Job: a cup round the small motor that spins a crop sprayer's disc. Spray liquid passes through the cup, cools the motor and runs out onto the disc. Datum: the face the motor stands on, on its axis.

- Motor: 22 mm in diameter, 22 mm high. Below the datum it has a 9.9 mm boss, 2.5 mm long, and it has two M2.5 threads at ±8 mm.
- Above: a cover with a 42 mm flange at +26 mm, a 27.9 mm spigot down to +22.1 mm, and three M2.5 screws on an 18.5 mm radius that reach 4.5 mm below the flange. A 28 x 1.5 mm O-ring seals the joint.
- Below: a guard, held by the motor's own M2.5 x 8 screws, with 3 mm openings at ±12.4 mm, square to those screws.
- Disc: its vanes start 14 mm from the axis.

Up to 1 L/min at 1 bar, of pesticide or fertiliser. 1,600 a year.

Everything the liquid touches here should be free of corrosion, so the cup is acetal. It is round apart from its holes, and turning from bar needs no mould.

The bore is 28 mm, which leaves a 3 mm ring of liquid round the motor and takes the cover's spigot. The wall is 2.5 mm, and 2.1 mm at the seam, a shallow groove round the outside; 1 bar stresses it by less than 1 MPa. At the top a flange 42 mm wide and 5 mm thick gives the three M2.5 screws their thread. The O-ring's seat is 1.2 mm deep, so a 1.5 mm cord is squeezed by 0.3 mm.

The floor is 3 mm thick. With a 2 mm guard under it, an M2.5 x 8 screw still has 3 mm in the motor. Two 2.5 mm outlets at 12.4 mm radius open from the liquid ring and drop onto the disc just inside its vanes. At 1 L/min the flow through them is 1.7 m/s. Any seep past the motor's boss lands on the disc too.

CAD program (CadQuery, mm):

```python
"""Nozzle jacket. The origin is on the motor's axis, 170.5 mm above the face the motor stands on."""

import cadquery as cq

CLEAR = {2.5: 2.9, 3: 3.4, 4: 4.5, 5: 5.5, 6: 6.6}  # clearance holes, ISO 273
MOUNT_BOTTOM = -34
HOLDER = (47, 32, 25)
HOLDER_Z = MOUNT_BOTTOM - HOLDER[2]
STALK_LENGTH = 63
STALK_NECK = 6
CONE_TOP = HOLDER_Z - STALK_LENGTH - STALK_NECK
CONE_H = 13
JACKET_D, JACKET_BORE, JACKET_H, JACKET_FLOOR, JACKET_FLANGE_D, JACKET_FLANGE = 33, 28, 29, 3, 42, 3.5
JACKET_RIM, JACKET_SEAM = 5, (11, 0.8, 0.4)  # the seam: below the top, wide, deep
JACKET_TOP = CONE_TOP - CONE_H - JACKET_FLANGE
JACKET_Z = JACKET_TOP - JACKET_H
JACKET_SCREW_AT = 18.5
SEAL_CORD = 1.5
SPIN_SCREW_AT = 8
OUTLET_AT, OUTLET_D = 12.4, 2.5


def round_part(profile):
    """Half section from (diameter, z) corners, turned about Z."""
    points = [(d / 2, z) for d, z in profile]
    return cq.Workplane("XZ").polyline(points).close().revolve(360, (0, 0, 0), (0, 1, 0))


def ring(bore, d, z0, z1):
    return round_part([(bore, z0), (d, z0), (d, z1), (bore, z1)])


SEAL_SEAT = (JACKET_BORE + 2 * SEAL_CORD + 1, 1.2)
JACKET_OUTSIDE = [
    (JACKET_D - 1, JACKET_Z),
    (JACKET_D, JACKET_Z + 0.5),
    (JACKET_D, JACKET_TOP - JACKET_RIM),
    (JACKET_FLANGE_D, JACKET_TOP - JACKET_RIM),
    (JACKET_FLANGE_D, JACKET_TOP),
]
JACKET_INSIDE = [
    (SEAL_SEAT[0], JACKET_TOP),
    (SEAL_SEAT[0], JACKET_TOP - SEAL_SEAT[1]),
    (JACKET_BORE, JACKET_TOP - SEAL_SEAT[1]),
    (JACKET_BORE, JACKET_Z + JACKET_FLOOR),
    (10, JACKET_Z + JACKET_FLOOR),
    (10, JACKET_Z),
]
SPIN_SCREWS, OUTLETS = [(x, 0) for x in (-SPIN_SCREW_AT, SPIN_SCREW_AT)], [(0, y) for y in (-OUTLET_AT, OUTLET_AT)]

below, wide, deep = JACKET_SEAM
jacket = round_part(JACKET_OUTSIDE + JACKET_INSIDE).cut(
    ring(JACKET_D - 2 * deep, JACKET_FLANGE_D, JACKET_TOP - below - wide, JACKET_TOP - below)
)

# M2.5 threads through the flange
jacket = (
    jacket.copyWorkplane(cq.Workplane("XY", origin=(0, 0, JACKET_TOP)))
    .polarArray(JACKET_SCREW_AT, 60, 360, 3)
    .hole(2.5, JACKET_RIM)
)

# spin screws and outlets through the floor
floor = cq.Workplane("XY", origin=(0, 0, JACKET_Z + JACKET_FLOOR))
jacket = jacket.copyWorkplane(floor).pushPoints(SPIN_SCREWS).hole(CLEAR[2.5], JACKET_FLOOR)
jacket = jacket.copyWorkplane(floor).pushPoints(OUTLETS).hole(OUTLET_D, JACKET_FLOOR)

result = jacket
```
